A video transmitter lies taped to a quadcopter's frame, with its antenna socket standing at its side. This part must keep antenna knocks and spanner torque off the transmitter. Datum: socket axis, on the frame's top face; y rearward, mm.

- The socket's base block is 6 wide in y, runs from the transmitter's edge at x −5.5 to x 5, and ends in a shoulder at z 7.
- Above it rises a 6.35 mm thread, with a 0.5 washer and a 2 mm panel nut. The antenna's own nut comes down to z 20.5.
- The frame has 90° conical seats, 4.5 wide, at y ±5.5. Tapping screws, 2.2 in diameter, come up through them and reach 5.5 above the frame.
- A camera bracket stands at y −8. Behind the socket a 2 mm plate lies on the frame, with its front edge at y 8.
- The antenna weighs 11 g, centred about 77 up; hard turns push it with 0.35 N.
- Outdoors. Five a year.

A bridge over the socket's base does the job. Its shelf rests on the shoulder at z 7, and the panel nut clamps the two together. The legs stand 6.6 mm apart, 0.3 mm clear of the block at each side, so the block can't turn when a spanner is used.

The shelf is 3 mm thick. Washer and nut then end at z 12.5, well below the antenna's nut.

In hard turns the moment at the frame is 0.35 N × 77 mm = 27 N mm. At worst the legs tip on an edge 5 mm from the two screws, which then hold 2.7 N each. Crash knocks are far higher and need a test. The legs are 4.4 mm thick, with 1.7 mm pilots, and small cones under them take side loads in the frame's seats.

It is printed solid in ASA on its side, so the layers run round the bridge and not across its legs. All holes are drilled.

CAD program (CadQuery, mm):

```python
"""Antenna mount. A bridge over the SMA socket's base: it takes the antenna's knocks and the spanner's torque off the transmitter"""

import cadquery as cq

SIDES = (-1, 1)
ST22_PILOT = 1.7
TAPE_T = 0.5
SMA_SHOULDER = 6.5
MOUNT_W, MOUNT_GAP, MOUNT_LEG, MOUNT_SHELF_T, MOUNT_HOLE, MOUNT_PILOT_L = 10, 6.6, 4.4, 3, 6.5, 6.5
MOUNT_CONE_D, MOUNT_CONE_H = 4.2, 0.6  # pilots under the legs
MOUNT_H = TAPE_T + SMA_SHOULDER + MOUNT_SHELF_T
MOUNT_SCREWS = [(0, side * (MOUNT_GAP + MOUNT_LEG) / 2) for side in SIDES]

bridge = (
    cq.Workplane("XY")
    .box(MOUNT_W, MOUNT_GAP + 2 * MOUNT_LEG, MOUNT_H, centered=(True, True, False))
    .edges("|X and >Z")
    .fillet(1.5)
    .cut(cq.Workplane("XY").box(MOUNT_W, MOUNT_GAP, MOUNT_H - MOUNT_SHELF_T, centered=(True, True, False)))
    .faces(">Z")
    .workplane(origin=(0, 0, MOUNT_H))
    .hole(MOUNT_HOLE)
)

cone = cq.Solid.makeCone(
    MOUNT_CONE_D / 2 - MOUNT_CONE_H, MOUNT_CONE_D / 2, MOUNT_CONE_H, pnt=cq.Vector(0, 0, -MOUNT_CONE_H)
)
cones = cq.Workplane("XY").pushPoints(MOUNT_SCREWS).eachpoint(cone)
pilots = cq.Workplane("XY").pushPoints(MOUNT_SCREWS).circle(ST22_PILOT / 2).extrude(MOUNT_PILOT_L, both=True)

mount = bridge.union(cones).cut(pilots)

result = mount
```
